A rising column on a disinfection robot carries three upright UV tubes, 120° apart, and a 5 kg head, and slides through a felt ring of 166.4 mm bore. Between the lift plate and the head it is 559 mm long, with six M5 screws at each end on a 147 mm circle, 17° either side of 60, 180 and 300° from the front tube. Each tube is 26 mm across, centred 327 mm above the lower end, its axis 30 mm off the holders' seat, which is covered by a 0.8 mm reflector; M3 holder screws sit 211.5 mm above and below the tube's centre, and 6 mm lead pegs 223.5 mm. Four more M3 screws hold each reflector, 16.5 mm either side of the channel's middle, 234 and 452 mm above the lower end. Two 30 × 17 mm ballasts on a 32 mm wide carrier, with M4 screws 309 and 499 mm up in the front wall, and a 30 mm coiled cord run inside. Disinfectant mist surrounds it; we build 200 a year.

The section is the same from end to end, so I extrude it: about 112 m a year from one die, with no welds. Sawn to length, it is drilled and tapped in a jig, then powder coated against the mist, with its 18 M3 and 12 M5 threads plugged, because the coat would bind the screws.

The felt ring allows 166 mm outside. Each tube lies in a channel, 44 mm wide at the floor and 69 mm at the mouth, so its light spreads. The floor is 38.2 mm from the axis; with reflector and holder the tube's outer side comes to 82 mm, just inside the 83 mm radius. Nothing catches the felt.

Walls are 2.4 mm, but the channel floors are 4.4 mm, which gives the M3 screws almost nine turns. Six screw ports run the full length and are tapped M5 at both ends, so lift plate and head need no flanges. Between the channels the inside stays open in three lobes, and the rear one takes the cord.

The part in CadQuery (millimetres):

```python
"""Column. An extrusion with three lamp channels and six screw ports. Raised, it gives up a tube that is tilted out at the top and lifted. Heights count from the robot's floor, with the column's lower end at z = 932.94; the front is -y."""

import math
import cadquery as cq

THICK_T = 7.94
CLEAR = {3: 3.4, 4: 4.5, 5: 5.5, 6: 6.6, 8: 9, 10: 11}
COLUMN_R = 83
FLAPS = (60, 180, 300)
SECTORS = (0, 120, 240)
NECK_Z = 1492
CARRIAGE_Z = 925
COLUMN_Z = CARRIAGE_Z + THICK_T
COLUMN_WALL, FLOOR_T, CHANNEL, CHANNEL_FLOOR, PORT_R, PORTS = 2.4, 4.5, (44, 69), 38.24, 73.5, [a + b for a in FLAPS for b in (-17, 17)]
TUBE_L = 437
HOLDER_T = 10
COLUMN_TUBE_Z = 1260
COLUMN_MIRROR_SCREWS = [(x, z) for x in (-16.5, 16.5) for z in (1167, 1385)]
BRACKET_SCREWS = [(0, 1242), (0, 1432)]
PORT_D, PEG_HOLE = 4.2, 6.2
COLUMN_L = NECK_Z - COLUMN_Z

# The lower end, with x to the front, so that polar angles are bearings.
BASE = cq.Plane(origin=(0, 0, COLUMN_Z), xDir=(0, -1, 0), normal=(0, 0, 1))


def turned(tool, bearing):
    """The tool carried round the robot's axis."""
    return tool.rotate((0, 0, 0), (0, 0, 1), bearing)


def holder_screws(x, z):
    """Screw of each of a tube's two holders."""
    return [(x, z + k * (TUBE_L / 2 - 7)) for k in (-1, 1)]


def holder_pegs(x, z):
    return [(x, z + k * (TUBE_L / 2 + HOLDER_T / 2)) for k in (-1, 1)]


def channel(depth, floor=0):
    """A lamp channel, or its back; its sloping sides run on inward by floor, which thickens the channel's floor for its threads."""
    mouth = math.sqrt(COLUMN_R ** 2 - CHANNEL[1] ** 2 / 4)
    lean = math.atan((CHANNEL[1] - CHANNEL[0]) / 2 / (mouth - CHANNEL_FLOOR))
    inner, outer = CHANNEL_FLOOR - floor * math.cos(lean) - depth, COLUMN_R + 5
    w0, w1 = [CHANNEL[0] / 2 + (r - CHANNEL_FLOOR) * math.tan(lean) + depth / math.cos(lean) for r in (inner, outer)]
    return (
        cq.Workplane(BASE)
        .polyline([(inner, -w0), (outer, -w1), (outer, w1), (inner, w0)])
        .close()
        .extrude(COLUMN_L)
        .edges("|Z and >Y")
        .fillet(1.6 + depth)
    )


def floor_holes(points, d):
    """Tools for holes through the front channel's floor, at points (x, z)."""
    return (
        cq.Workplane("XZ", origin=(0, -CHANNEL_FLOOR, 0))
        .pushPoints(points)
        .circle(d / 2)
        .extrude(FLOOR_T + 1, both=True)
    )


# Cavity, around the channels' backs and the screw ports
back = channel(COLUMN_WALL, FLOOR_T - COLUMN_WALL)
port_inner, port_outer = PORT_R - 4.6, COLUMN_R + 5
boss = (
    cq.Workplane(BASE)
    .center((port_inner + port_outer) / 2, 0)
    .rect(port_outer - port_inner, 9.2)
    .extrude(COLUMN_L)
    .edges("|Z and >Y")
    .fillet(4.5)
)
cavity = cq.Workplane(BASE).circle(COLUMN_R - COLUMN_WALL).extrude(COLUMN_L)
for a in SECTORS:
    cavity = cavity.cut(turned(back, a))
for a in PORTS:
    cavity = cavity.cut(turned(boss, a))

# Extrusion
column = cq.Workplane(BASE).circle(COLUMN_R).extrude(COLUMN_L)
for a in SECTORS:
    column = column.cut(turned(channel(0), a))
column = column.cut(cavity)

# Screw ports, tapped M5 x 14 at both ends
port_points = [(PORT_R * math.cos(math.radians(a)), PORT_R * math.sin(math.radians(a))) for a in PORTS]
column = column.cut(cq.Workplane(BASE).pushPoints(port_points).circle(PORT_D / 2).extrude(COLUMN_L))
for z in (0, COLUMN_L - 14):
    column = column.cut(cq.Workplane(BASE).workplane(offset=z).pushPoints(port_points).circle(5 / 2).extrude(14))

# M3 threads and peg holes in each channel's floor, bracket screws in the front one
threads = floor_holes([*holder_screws(0, COLUMN_TUBE_Z), *COLUMN_MIRROR_SCREWS], 3)
pegs = floor_holes(holder_pegs(0, COLUMN_TUBE_Z), PEG_HOLE)
for a in SECTORS:
    column = column.cut(turned(threads, a)).cut(turned(pegs, a))
column = column.cut(floor_holes(BRACKET_SCREWS, CLEAR[4]))

result = column
```
